Drills from 3 to 20 mm lie in a 90-degree V and are held down by this jaw while their points are ground. Datum: the V's root line, and the drill's lip; distances run back from the lip.

An M10 screw pulls the jaw down, 59 back and 26 to the side. A 12 mm guide pin, fixed in the jaw, slides in the holder 41 back and 22 to the side. The holder's pocket runs from 27 to 72 back. On the jaw's side the V's flank stands as a ridge, 8.5 above the root and ending 11 from it; beyond that the floor is 1.5 above the root. The jaw must not drop into a drill's flute. The shortest drill is 61 long. The pull is 1 kN, or 2.6 kN if someone forces the handle, with wet grit about. We make 300 a year.

The smallest drill shapes the underside. On a 3 mm drill the jaw sits only 3.6 above the root, so the toe that enters the V is 6 wide and clears the flanks by 0.4. Behind it a groove 10 wide and 6 deep passes over the ridge with 1.1 to spare.

The toe is 26 long and starts 29 behind the lip, so a 61 mm drill is still gripped. A flute runs about 1.5 diameters along the drill's top, so the length alone bridges it up to a 17 mm drill. On a 20 mm drill it runs 30, or 2 past each end of the toe, but with a lead of 109 it winds 7 degrees in those 2 mm. The lands so meet the toe's ends 1.2 off the middle, within its 6 mm width, and the jaw sinks only about 0.1. The rest of the plate widens to take screw and pin, and stays inside the pocket.

I cut the blank by laser from 15 mm S235, mill the groove, then drill and ream in a jig, because the two holes must match the holder's. The full 15 mm gives the guide pin its grip. Over the groove 9 mm remain: 2.6 kN at 13 mm, on a section 40 wide, is about 63 MPa. The jaw is blackened.

The model, in CadQuery:

```python
"""Clamp jaw, drawn on a 10 mm drill. It slides with its guide pin and can't turn; its narrow toe reaches into the V, and bridges a flute.

The V's root line lies at x = 0, z = -8.5. The drill's lip is at y = 5, and y falls toward the shank.
"""

from math import sqrt
import cadquery as cq

VEE_Z = -8.5
DRILL_D = 10
DRILL_Z = VEE_Z + DRILL_D / sqrt(2)
JAW_Z = DRILL_Z + DRILL_D / 2
JAW_T = 15
JAW_X = (-3, 38)
JAW_Y = (-65, -24)
JAW_TOE = 26
RIDGE_X = 11
JAW_GROOVE_X, JAW_GROOVE_H = (-JAW_X[0], RIDGE_X + 2), 6  # passes over the ridge, down to a 3 mm drill
CLAMP_AT = (26, -54)
GUIDE_AT = (22, -36)
GUIDE_PIN = (12, 55)

(toe, heel), (back, front) = JAW_X, JAW_Y

groove = cq.Workplane("XY", origin=(JAW_GROOVE_X[0], back, JAW_Z)).box(
    JAW_GROOVE_X[1] - JAW_GROOVE_X[0], front - back, JAW_GROOVE_H, centered=False
)

jaw = (
    cq.Workplane("XY", origin=(0, 0, JAW_Z))
    .polyline([(toe, front), (toe, front - JAW_TOE), (5, front - JAW_TOE - 2), (14, back), (heel, back), (heel, front)])
    .close()
    .extrude(JAW_T)
    .edges("|Z").edges(">X").fillet(10)
    .cut(groove)
    .faces(">Z").workplane(origin=(0, 0, 0))
    .pushPoints([CLAMP_AT]).hole(10.2)
    .pushPoints([GUIDE_AT]).hole(GUIDE_PIN[0])
)

result = jaw
```
